Inside a welding torch, a live brass pin must be kept from the metal body that people and fixtures touch. The voltage is below 100 V, the temperature about 100 °C, and we make 800 torches a year.

Count heights from a step in the body. There its bore widens from 30 to 35 mm, and it runs on to the open nose at 63. The pin's collar, 31.85 across, stands from 3 to 37; behind it a tail 18 across passes down through the step. A metal ferrule of the neck, 31.8 across, follows the collar up to 66. When the neck is tightened, the pin is pressed towards the step with about 2 kN. The pin and the body may be bonded to the part, but the ferrule must slide in and out with the neck.

This is a thin sleeve with a floor, turned from phenolic laminate rod. The laminate insulates, keeps its shape at 100 °C and doesn't creep under the nut as a soft plastic would.

The outside is 34.85 mm and the bore 32, which leaves a 1.4 mm wall and 0.15 mm for adhesive on each diameter. The 3 mm floor keeps the pin off the step. Its 22 mm hole gives the tail 2 mm of air all round. The bond round the collar covers about 3,400 mm², so 2 kN is only 0.6 MPa, and the floor needn't carry the force alone.

The sleeve is 65 mm long and ends 2 mm past the body's nose. A spark would have to creep over 3.4 mm of surface there, where a flush end would leave just the wall.

The part in FreeCAD (millimetres):

```python
"""Torch insulator. Heights count from the robot's tool flange, which puts the step in the body at 85."""

import FreeCAD as App
import Part
from FreeCAD import Vector

BOND = 0.15
PIN_D = 32
PIN_START = 88
SLEEVE_D = 35
FERRULE_END = 151

start = PIN_START - 3
top = FERRULE_END - 1
chamfer = 0.3

outside = Part.makeCylinder((SLEEVE_D - BOND) / 2, top - start, Vector(0, 0, start))
pin_room = Part.makeCylinder(PIN_D / 2, top - PIN_START, Vector(0, 0, PIN_START))
bore = Part.makeCylinder(22 / 2, PIN_START - start, Vector(0, 0, start))
piece = outside.cut(pin_room).cut(bore)


def inside_corner(edge):
    """The foot of the pin's room, which stays sharp."""
    return abs(edge.Curve.Radius - PIN_D / 2) < 1e-4 and abs(edge.Curve.Center.z - PIN_START) < 1e-4


# Breaks every square outside corner
corners = [e for e in piece.Edges if isinstance(e.Curve, Part.Circle) and not inside_corner(e)]
result = piece.makeChamfer(chamfer, corners)
Part.show(result)
```
